A robot's elbow housing has to carry the rear holder of a 34 mm cable conduit. Design the piece between them.

The datum is the front one of two M6 tapped holes in the housing's flat top pad; the second lies 22 mm behind it. The pad is about 40 mm wide and ends 13 mm ahead of the datum. The holder has an M6 stud with a 16 mm collar. It belongs 110 mm ahead of the datum and 22 mm to the right, and its ring, 41 mm across, is centred 39 mm above the surface it stands on. The holder is turned 42° from the arm's direction and must be tightened from above, with no loose nut.

Allow for a 100 N pull from the conduit in any direction while the arm moves. We build 300 a year; the shop air carries spatter.

The holder hangs far out in front of its two screws, so stiffness decides the shape. I use 4 mm S235, laser-cut and bent into a channel 156 mm long and 66 mm wide, with both edges turned up to 24 mm.

The turned-up edges raise the section's second moment from about 350 mm⁴ for the flat strip to 20,000 mm⁴. A 100 N pull up or down on the 110 mm lever then bends it by roughly 0.01 mm instead of 0.6 mm, at about 10 MPa.

A sideways pull moves the holder more. It acts at the ring's centre, 39 mm above the sheet and about 48 mm above the line that the open channel twists round. With a torsion constant of some 2,150 mm⁴ the channel turns by 0.18°, which moves the ring by about 0.15 mm, at 9 MPa in shear. For a conduit that is still stiff, and the steel is far from its yield of 235 MPa.

The channel sits off-centre, to the right, because the stud does. That leaves 18 mm between the stud's axis and the nearer wall, enough for the 16 mm collar and for the ring at its angle.

Two 6.6 mm holes take the housing's screws. An 8.7 mm hole takes a self-clinching M6 nut, pressed in from below, so the holder screws in from above. Paint protects the steel.

The model, in CadQuery:

```python
"""Conduit bracket. x points ahead along the arm, y to the left and z up; the brief's datum, the front tapped hole in the pad's face, is at (-12, 0, 92)."""

import cadquery as cq

CLEAR = {3: 3.4, 4: 4.5, 5: 5.5, 6: 6.6, 8: 9, 10: 11, 16: 18}
CLINCH_HOLE = 8.7
TOP_SCREWS = [(-12, 0), (-34, 0)]
TOP_FACE = 92
CLAMP_AT = (98, -22)
BRACKET_T = 4


def channel(y0, y1, z0, r):
    """A block along the arm, up to the flanges' top edges, with its lower long edges rounded."""
    return (
        cq.Workplane("XY", origin=(-46, y0, z0))
        .box(110 + 46, y1 - y0, TOP_FACE + 24 - z0, centered=False)
        .edges("|X and <Z")
        .fillet(r)
    )


# r is the inside radius of the bends
r = 4
bracket = channel(-44, 22, TOP_FACE, r + BRACKET_T).cut(
    channel(-44 + BRACKET_T, 22 - BRACKET_T, TOP_FACE + BRACKET_T, r)
)

base = cq.Workplane("XY", origin=(0, 0, TOP_FACE))
bracket = bracket.cut(base.pushPoints(TOP_SCREWS).circle(CLEAR[6] / 2).extrude(BRACKET_T))
bracket = bracket.cut(base.pushPoints([CLAMP_AT]).circle(CLINCH_HOLE / 2).extrude(BRACKET_T))

result = bracket
```
